Each end of a robot's forearm tube needs an end piece that bolts to a flat bracket. Datum: the tube's end face.

The tube is 9 mm outside and 7 mm inside, with a 2.2 mm hole through one wall, 5 mm from the end, for an M2 screw. The bracket's face is 3 mm behind the tube's end. It is 2 mm sheet with four evenly spaced 3.2 mm holes on a 14 mm circle, one of them in line with the hole in the tube's wall, and M3 x 5 screws come through it from the far side. There is no room for nuts on the tube's side.

The joint sees 0.8 N m of bending in work and 2 N m when the elbow servo stalls. It must not turn or loosen, as that would tilt the hand. Order quantity is 10,000 a year.

A flange with a spigot is a plain turned part, so it comes from 6061-T6 bar and is parted off, then drilled and tapped in a jig.

The flange is 20 mm across and 3 mm thick. With 2 mm of bracket under the head, an M3 x 5 screw fills the whole 3 mm of its thread, so no nuts are needed. Removable thread locker keeps these screws and the M2 one from working loose.

The spigot is 6.9 mm in diameter, 0.1 mm below the tube's bore, which leaves a film for epoxy. It is 18 mm long to give the glue about 390 mm² and to spread the bending along the tube. At its root 2 N m gives 2,000 / 32 = 62 MPa, and at the cross hole at most 2,000 / 18 = 111 MPa; the alloy yields at 275 MPa.

A tapped M2 cross hole, 5 mm from the flange, takes the screw that sets the hub's angle while the glue cures and backs it up afterwards. The spigot's end is chamfered 0.5 mm.

CAD program (CadQuery, mm):

```python
"""Tube hub. The spigot stands on z = 0 and goes into the tube."""

import cadquery as cq

CHAMFER = 0.5
HORN_D = 20
HORN_PCR = 7
TUBE_D, TUBE_WALL, FLANGE_HUB_T, CROSS_SCREW_Z = 9, 1, 3, 5
SPIGOT_L, SPIGOT_PLAY = 18, 0.1  # bonded with epoxy and clocked by the cross screw: 25 MPa at the root with the rated load, 62 with the elbow stalled
TUBE_BORE = TUBE_D - 2 * TUBE_WALL

CLUSTER = cq.Workplane("XY").polarArray(HORN_PCR, 0, 360, 4)  # the flange's four M3 holes, which match the bracket's

spigot = (
    cq.Workplane("XY")
    .circle((TUBE_BORE - SPIGOT_PLAY) / 2)
    .extrude(SPIGOT_L)
    .faces(">Z")
    .edges()
    .chamfer(CHAMFER)
)

hub = (
    cq.Workplane("XY")
    .circle(HORN_D / 2)
    .extrude(-FLANGE_HUB_T)
    .union(spigot)
    .cut(CLUSTER.circle(3 / 2).extrude(-FLANGE_HUB_T))
    .cut(cq.Workplane("YZ").center(0, CROSS_SCREW_Z).circle(2 / 2).extrude(TUBE_D, both=True))
)

result = hub
```
